This is the flat body of a wooden toy car styled as a swept-wing jet; it carries everything else, and 50,000 are needed a year. Measured in mm from the point where the leading edges meet (x across, y aft), a drive unit stands on it with 2 mm screws at (-18.1, 48.0), (25.2, 31.7) and (11.4, 57.6), and its turret, 29.4 across with its wheels, passes down through it around (0, 41.5), then moves 3.5 forward with the unit and turns about (0, 38), its wheels below the plate; a cell holder 32.6 x 59 is centred at (0, 91), with screws at y = 78 and 104. Fins 3 thick, outer faces at x = ±40, have 10 mm tabs at y = 57 and 82, and axle brackets 3 thick, outer faces at ±19, have 6 mm tabs at y = 102 and 114, all held without glue. Rear wheels 30 across fill x = 26 to 30 on both sides, their axis at y = 108 and 4 below the underside, and the car must fit 220 x 150.

Everything here is an outline or a hole, so I cut it by laser from 3 mm plywood. The leading edges are 140 mm long at a right angle, which gives a span of 195 mm once the corners are rounded to 3.6 mm. The wings are 52 mm wide, with windows that save weight and leave an 8 mm rim.

A 32 mm opening leaves 1.3 mm all round the turret as it goes down. The tail is 46 mm wide, wider than the cell holder, and the notches beside it reach out to 33 mm from the centre line, so each rear wheel has 3 mm on both sides.

Slots are cut 0.08 mm under their tabs, 2.92 x 9.92 and 2.92 x 5.92 mm, to hold without glue. That only works if the cut follows the measured thickness of each batch of sheet, which a laser program can. Screw holes are 2.4 mm, free for a 2 mm screw.

The model, in OpenSCAD:

```openscad
// Wing plate.

$fn = 96;

PLATE_HOLE = 2.4;
PLY = 3;
LEADING_EDGE = 140;
SPAN = 195;
WING_W = 52;
SWEEP = sin(45);
TIP = LEADING_EDGE * SWEEP;
CORNER_R = (TIP - SPAN / 2) / (sqrt(2) - 1);
WINDOW_RIM = 8;
WINDOW_X = 44.5;
OPENING_D = 32;  // lets the turret through
OPENING_Y = 41.5;
NOTCH_X = 33;
NOTCH_Y = 91;  // tail and the front of the wheel notches
TAIL_X = 23;
TAIL_Y = 123;
TAB_GRIP = 0.08;  // a slot is cut this much smaller than its tab, to the measured thickness of each batch of sheet
FIN_X = 40;  // outer face
FIN_TABS = [57, 82];
FIN_TAB_L = 10;
BRACKET_X = 19;
BRACKET_TABS = [-6, 6];
BRACKET_TAB_L = 6;
REAR_Y = 108;
SWIVEL_Y = 38;
DRIVE_TURN = -35;
EAR = [-20.6, -2.2];
POST_FAR = [24.3, 9.3];
POST_REAR = [-1.9, 22.6];
FEET = [EAR, POST_FAR, POST_REAR];
HOLDER_Y = 91;
HOLDER_SCREWS = [-13, 13];

trailing = WING_W / SWEEP;  // measured along y
rim = WINDOW_RIM / SWEEP;
corners = [[0, 0], [TIP, TIP], [TIP - trailing / 2, TIP + trailing / 2]];
notch = [[NOTCH_X, NOTCH_X + trailing], [NOTCH_X, NOTCH_Y], [TAIL_X, NOTCH_Y]];

// Corners as [x, y, radius]
function with_radius(points, r) = [for (p = points) [p.x, p.y, r]];

half = concat(
    with_radius(corners, CORNER_R),
    with_radius(notch, 1.5),
    with_radius([[TAIL_X, TAIL_Y]], CORNER_R)
);

// The arc that rounds corner p between its neighbours a and b
function corner_arc(a, p, b, r) =
    let (
        u = (a - p) / norm(a - p),
        v = (b - p) / norm(b - p),
        half_angle = acos(u * v) / 2,
        centre = p + (u + v) / norm(u + v) * r / sin(half_angle),
        start = p + u * r / tan(half_angle) - centre,
        from = atan2(start.y, start.x),
        turn = 180 - 2 * half_angle,
        dir = u.x * v.y - u.y * v.x < 0 ? 1 : -1,
        steps = ceil($fn * turn / 360)
    )
    [for (k = [0:steps])
        let (t = from + dir * turn * k / steps)
        centre + r * [cos(t), sin(t)]];

module rounded_polygon(points) {
    n = len(points);
    xy = [for (p = points) [p.x, p.y]];
    polygon([for (i = [0:n - 1])
        each corner_arc(xy[(i + n - 1) % n], xy[i], xy[(i + 1) % n], points[i][2])]);
}

module plan() {
    rounded_polygon(concat(
        half,
        [for (i = [len(half) - 1:-1:1]) [-half[i].x, half[i].y, half[i][2]]]
    ));
}

module window() {
    rounded_polygon(with_radius([
        [WINDOW_X, WINDOW_X + rim],
        [TIP - rim, TIP],
        [TIP - trailing / 2, TIP + trailing / 2 - rim],
        [WINDOW_X, WINDOW_X + trailing - rim]
    ], 0.8));
}

module slot(length) {
    square([PLY - TAB_GRIP, length - TAB_GRIP], center = true);
}

linear_extrude(height = PLY)
    difference() {
        plan();

        window();
        mirror([1, 0]) window();

        translate([0, OPENING_Y]) circle(d = OPENING_D);

        for (side = [-1, 1]) {
            for (y = FIN_TABS)
                translate([side * (FIN_X - PLY / 2), y]) slot(FIN_TAB_L);
            for (y = BRACKET_TABS)
                translate([side * (BRACKET_X - PLY / 2), REAR_Y + y]) slot(BRACKET_TAB_L);
        }

        // feet of the drive
        translate([0, SWIVEL_Y])
            rotate(DRIVE_TURN)
                for (foot = FEET)
                    translate(foot) circle(d = PLATE_HOLE);

        for (y = HOLDER_SCREWS)
            translate([0, HOLDER_Y + y]) circle(d = PLATE_HOLE);
    }
```
